A toy robot's left arm turns in its torso on an inner shell split front and back; this is the front half. Datum: shoulder axis; u outward from the robot's middle, v up, h forward from the seam; mm.

- Torso wall at u = 48.7 to 50.3, with a 16.25 hole. The halves of the torso close round the arm.
- Clicks every 22.5 degrees between two spring leaves, 10.4 apart, at u = 36.2 to 44.8.
- Arm swings to 90 degrees forward, where it must meet a torso rib: underside at v = 6, from h = 12.2 forward, u = 45 to 50.8.
- 10 N at the hand, 126 from the axis.
- The outer arm shell's 5.2 boss passes at (64, 9).
- The rear half is held by a 2.6 x 8 tapping screw from behind at (60.6, -21.2); its socket there takes a 5.2 boss that ends 1 mm behind the seam.
- A trim tube has two 2.5 pegs, 1.8 long, on the seam at (59.9, -30.2) and (64.3, -36.5), square to the line between them.
- The forearm's barrel, 21 across, turns about (81.3, -48.4), its axis rising outward by 13 degrees.
- 60,000 a year.

Everything that the shoulder does sits on one moulding: bearing, click wheel, stop and the arm's inner face. ABS with 1.6 mm walls suits it, and splitting it along the axis lets each half leave the mould straight.

The journal is 16 mm across. Behind the torso's wall a 22 mm flange, 3.2 mm wide, keeps the arm in. Further in come 16 flats, 11 mm across, which spread the leaves by 0.3 mm each.

A lug on the flange reaches 17 mm from the axis and is 6 mm thick in this half. With the arm level it meets the rib about 14.6 mm out: 10 x 126 / 14.6 = 86 N. I thicken the journal's wall to 3 mm for an arm forced like this.

The lowest corner is cut off 11.3 mm from the elbow's axis, 0.8 mm clear of the barrel. The tube's pegs get half-round 2.65 mm seats in the rim, and the boss a 6.1 mm hole.

CAD program (FreeCAD, mm):

```python
"""Left front arm insert."""

import math

import FreeCAD as App
import Part
from FreeCAD import Vector

WALL = 1.6
DRAFT = 1.5
RIB_DRAFT = 0.6
LINE_WIDTH, LINE_DEPTH = 0.7, 0.35  # engraved panel lines
BELOW, ABOVE = -2, 75  # where forms and cutters begin and end along the pull
PILOT_D, PILOT_DEPTH = 2.1, 16
BOSS_D = 5.2
SPIGOT = 1.0
GLUE_GAP = 0.15  # between a glued peg and its hole
SMALL_PEG_D = 2.5


def polar(radius, angle, centre=(0, 0)):
    return centre[0] + radius * math.cos(math.radians(angle)), centre[1] + radius * math.sin(math.radians(angle))


def rect(u0, v0, u1, v1):
    return [(u0, v0), (u1, v0), (u1, v1), (u0, v1)]


def sides(outline):
    """Each side's first corner and outward normal."""
    ends = list(zip(outline, outline[1:] + outline[:1]))
    turn = math.copysign(1, sum(a[0] * b[1] - a[1] * b[0] for a, b in ends))
    return [(a, (turn * (b[1] - a[1]) / math.dist(a, b), turn * (a[0] - b[0]) / math.dist(a, b))) for a, b in ends]


def shrunk(outline, by):
    edges = sides(outline)
    return [tuple(p[k] - by * (m[k] + n[k]) / (1 + dot(m, n)) for k in (0, 1))
            for (_, m), (p, n) in zip(edges[-1:] + edges, edges)]


def strip(path, width=LINE_WIDTH):
    """The outline of a line of that width along an open path."""
    normals = [((b[1] - a[1]) / math.dist(a, b), (a[0] - b[0]) / math.dist(a, b)) for a, b in zip(path, path[1:])]
    mitres = [[(m[k] + n[k]) / (1 + dot(m, n)) * width / 2 for k in (0, 1)]
              for m, n in zip([normals[0], *normals], [*normals, normals[-1]])]
    right = [(p[0] + m[0], p[1] + m[1]) for p, m in zip(path, mitres)]
    left = [(p[0] - m[0], p[1] - m[1]) for p, m in zip(path, mitres)]
    return right + left[::-1]


def dot(a, b):
    return sum(p * q for p, q in zip(a, b))


def lean(angle):
    return math.tan(math.radians(angle))


def polygon(corners):
    return Part.Face(Part.makePolygon(corners + [corners[0]]))


def sewn(polygons):
    return Part.makeSolid(Part.makeShell([polygon(corners) for corners in polygons]))


def prism(outline, h0=BELOW, h1=ABOVE, draft=0.0):
    """An extrusion from h0, where the outline holds, to h1; with draft it narrows on its way."""
    first = [Vector(*p, h0) for p in outline]
    last = [Vector(*p, h1) for p in shrunk(outline, (h1 - h0) * lean(draft))]
    return sewn([first, last, *([first[k - 1], first[k], last[k], last[k - 1]] for k in range(len(first)))])


def rod(at, d, h0=BELOW, h1=ABOVE, draft=0.0):
    """A round pin from h0, where it is d across, to h1; with draft it narrows on its way."""
    if draft:
        return Part.makeCone(d / 2, d / 2 - (h1 - h0) * lean(draft), h1 - h0, Vector(*at, h0))
    return Part.makeCylinder(d / 2, h1 - h0, Vector(*at, h0))


def across(profile, u0, u1):
    """An extrusion along u of a profile of (v, h)."""
    return polygon([Vector(u0, v, h) for v, h in profile]).extrude(Vector(u1 - u0, 0, 0))


def facet(a, b, c):
    """The upward face through three points (u, v, h), as normal and distance."""
    normal = (b - a).cross(c - a).normalize()
    normal = normal * math.copysign(1, normal.z)
    return normal, normal.dot(a)


def level(h):
    return [(Vector(0, 0, 1), h)]


def along_u(*profile):
    return [facet(Vector(u0, 0, h0), Vector(u1, 0, h1), Vector(u1, 1, h1))
            for (u0, h0), (u1, h1) in zip(profile, profile[1:])]


def along_v(*profile):
    return [facet(Vector(0, v0, h0), Vector(0, v1, h1), Vector(1, v1, h1))
            for (v0, h0), (v1, h1) in zip(profile, profile[1:])]


def trimmed(planes):
    """The corners of each plane's face on the convex body that all the planes bound."""
    faces = []
    for normal, distance in planes:
        turn = App.Rotation(Vector(0, 0, 1), normal)
        corners = [normal * distance + turn.multVec(Vector(u, v, 0)) for u, v in rect(-900, -900, 900, 900)]
        for other, limit in planes:
            over = [other.dot(p) - limit for p in corners]
            if max(over, default=0) > 1e-7:
                kept = []
                for a, s, b, t in zip(corners, over, corners[1:] + corners[:1], over[1:] + over[:1]):
                    if s <= 0:
                        kept.append(a)
                    if s * t < 0:
                        kept.append(a + (b - a) * (s / (s - t)))
                corners = kept
        corners = [p for k, p in enumerate(corners) if p.distanceToPoint(corners[k - 1]) > 1e-6]
        faces.append(corners if len(corners) > 2 else [])
    return faces


class Block:
    """A convex outline, extruded with draft up to its roof faces. bevel chamfers the roof's rim (one size for each side),
    edge rounds all edges. solid(inset) is the body with all its faces moved inward by inset."""

    def __init__(self, outline, roofs, bevel=(), edge=0, draft=DRAFT):
        cos, sin = math.cos(math.radians(draft)), math.sin(math.radians(draft))
        walls = [(Vector(n[0] * cos, n[1] * cos, sin), dot(n, p) * cos) for p, n in sides(outline)]
        self.planes, self.edge = walls + roofs, edge
        faces = trimmed([*self.planes, (Vector(0, 0, -1), -BELOW)])
        for (wall, _), corners, size in zip(walls, faces, bevel):
            for roof, distance in roofs if size else []:
                rim = [p for p in corners if abs(roof.dot(p) - distance) < 1e-6]
                if len(rim) == 2 and rim[0].distanceToPoint(rim[1]) > 1.5 * size and wall.dot(roof) < 0.8:
                    normal = (wall + roof).normalize()
                    self.planes.append((normal, normal.dot(rim[0]) - size * math.sqrt((1 - wall.dot(roof)) / 2)))

    def solid(self, inset=0.0):
        radius = self.edge - inset if self.edge - inset > 0.25 else 0
        planes = [(n, d - inset - radius) for n, d in self.planes] + [(Vector(0, 0, -1), -BELOW)]
        body = sewn([corners for corners in trimmed(planes) if corners])
        if radius:
            body = Part.makeSolid(body.makeOffsetShape(radius, 1e-4, inter=True).Shells[0])
        return body


class Barrel:
    """A cylinder from a to b whose axis lies in the parting plane; its ends lean in for draft."""

    def __init__(self, a, b, d, bevel=0, draft=DRAFT):
        self.start, self.angle = Vector(*a, 0), math.degrees(math.atan2(b[1] - a[1], b[0] - a[0]))
        self.length, self.r, self.bevel, self.draft = math.dist(a, b), d / 2, bevel, draft

    def solid(self, inset=0.0):
        r, bevel, slope = self.r - inset, max(self.bevel - 0.6 * inset, 0), lean(self.draft)
        if bevel:
            end = [(0, inset - 0.3), (r - bevel - 0.3, inset - 0.3), (r, inset + bevel)]
        else:
            end = [(0, inset - 0.3), (r, inset - 0.3)]
        profile = end + [(x, self.length - t) for x, t in end[::-1]]
        body = polygon([Vector(t, 0, -x) for x, t in profile]).revolve(Vector(0, 0, 0), Vector(1, 0, 0), 360)
        ends = [(inset + h * slope, h) for h in (BELOW + 0.2, r + 1)]
        wedge = polygon([Vector(t, -r - 1, h) for t, h in ends + [(self.length - t, h) for t, h in ends[::-1]]])
        body = body.common(wedge.extrude(Vector(0, 2 * r + 2, 0)))
        return body.rotated(Vector(0, 0, 0), Vector(0, 0, 1), self.angle).translated(self.start)


def slab(h0, h1):
    return Part.makeBox(800, 800, h1 - h0, Vector(-400, -400, h0))


def rib(outline, h):
    """A rib whose tip has this outline at height h."""
    return prism(outline, h, ABOVE, -RIB_DRAFT)


def pilot(at, mouth, end, d=PILOT_D):
    """A cored hole from height mouth up to end that narrows to d within 3 mm."""
    return rod(at, d + 7 * lean(RIB_DRAFT), mouth - 0.5, end, RIB_DRAFT)


ELBOW = (81.3, -48.4)
ELBOW_TILT = 13
JOURNAL_D, FLANGE_D, FLANGE = 16, 22, (45, 48.2)
SHOULDER_LUG_R, SHOULDER_LUG_D = 17, 12
DETENT_FLATS = 16
DETENT_AF = 11
DETENT_W = 8.6
DETENT_AT = FLANGE[0] - 0.2 - DETENT_W
ARM_INSIDE = 50.8
PAD_SCREWS = [(64, 9), (86.5, -24.5)]
INSERT_SCREW = (60.6, -21.2)
INNER_TUBE_EDGE, INNER_TUBE_FROM, INNER_TUBE_L = [(ARM_INSIDE, -17.3), (67.5, -41)], 0.42, 15
TUBE_PEGS = (0.24, 0.75)
BARREL_L = 30
ARM_END = 11.3


def at_elbow(*points):
    """Points given in the tilted frame of the elbow."""
    return [polar(v, 90 + ELBOW_TILT, polar(u, ELBOW_TILT, ELBOW)) for u, v in points]


def between(a, b, share):
    return tuple(p + (q - p) * share for p, q in zip(a, b))


def outward(edge, by, share=0.5):
    """A point beside the edge, on its right."""
    (u0, v0), (u1, v1) = edge
    return polar(by, math.degrees(math.atan2(v1 - v0, u1 - u0)) - 90, between(*edge, share))


def insert_forms():
    roofs = along_v((-41, 13), (-22, 19.5), (-8, 21.8), (2, 21.8), (17.5, 19)) + along_u((ARM_INSIDE, 16), (58, 22))
    return [Block([(ARM_INSIDE, -15), (ARM_INSIDE, 13), (54.5, 17.5), (71, 17.5), (71, 2), (65.3, -11), (60, -18)], roofs,
                  edge=0.8),
            Block([INNER_TUBE_EDGE[0], (ARM_INSIDE, -6), (64.3, -3), (72.8, -36), INNER_TUBE_EDGE[1]], roofs,
                  bevel=(0, 0, 0, 0, 4))]


def arm_insert():
    upper, lower = insert_forms()
    line = prism(strip([(63.2, -6.5), (63.6, -11), (65.8, -22), (69.6, -35), (67.5, -37.5)]), -1)
    line = line.cut(lower.solid(LINE_DEPTH))
    step = 360 / DETENT_FLATS
    corners = [polar(DETENT_AF / 2 / math.cos(math.radians(step / 2)), (k + 0.5) * step) for k in range(DETENT_FLATS)]
    index = across(corners, DETENT_AT - 2, FLANGE[1]).common(Barrel((DETENT_AT - 1.2, 0), (60, 0), 20, bevel=5.4).solid())
    flange = Barrel((FLANGE[0], 0), (FLANGE[1], 0), FLANGE_D).solid()
    lug = Block(rect(FLANGE[0] + 0.1, -SHOULDER_LUG_R, FLANGE[1] - 0.1, -8.4), level(SHOULDER_LUG_D / 2),
                draft=RIB_DRAFT).solid()

    # an even wall, open at the parting plane
    journal = Barrel((FLANGE[0] + 0.5, 0), (56, 0), JOURNAL_D)
    detent = Barrel((DETENT_AT + 0.1, 0), (52, 0), DETENT_AF - 0.6, bevel=0.6)
    forms = [upper, lower, journal, detent]
    half = upper.solid().multiFuse([lower.solid().cut(line), journal.solid(), detent.solid(), index, flange, lug])
    half = half.cut([slab(-60, 0), *(form.solid(WALL) for form in forms)])

    # the journal's wall is 3 thick, for an arm that is forced against its stop
    sleeve = Barrel((FLANGE[0] + 1, 0), (ARM_INSIDE + WALL - 0.1, 0), JOURNAL_D - 1, draft=-DRAFT).solid()
    sleeve = sleeve.cut([Barrel((FLANGE[0], 0), (60, 0), JOURNAL_D - 6).solid(), slab(-20, 0)])
    web = rib(strip([INSERT_SCREW, polar(6, 215, INSERT_SCREW)], 4), 0)
    boss = rod(INSERT_SCREW, BOSS_D, -SPIGOT, ABOVE, -RIB_DRAFT)
    # ribs and bosses, each ended in the wall
    outside = slab(-0.5, ABOVE + 5).cut([form.solid(WALL / 2) for form in forms])
    half = half.multiFuse([solid.cut(outside) for solid in (sleeve, web, boss)]).removeSplitter()

    cutters = [pilot(INSERT_SCREW, -SPIGOT, PILOT_DEPTH - SPIGOT),
               rod(PAD_SCREWS[0], BOSS_D + 0.9, 10)]
    # its lowest corner ends flush with the upper arm, clear of the forearm's barrel
    cutters.append(prism(at_elbow(*rect(-BARREL_L / 2, 0, 0, ARM_END)), 0, ABOVE, -DRAFT))
    shares = [INNER_TUBE_FROM + share * INNER_TUBE_L / math.dist(*INNER_TUBE_EDGE) for share in TUBE_PEGS]
    cutters += [Barrel(outward(INNER_TUBE_EDGE, -2.2, share), outward(INNER_TUBE_EDGE, 1, share),
                       SMALL_PEG_D + GLUE_GAP).solid() for share in shares]  # for the inner tube's pegs
    return half.cut(cutters).removeSplitter()


result = arm_insert()
Part.show(result)
```
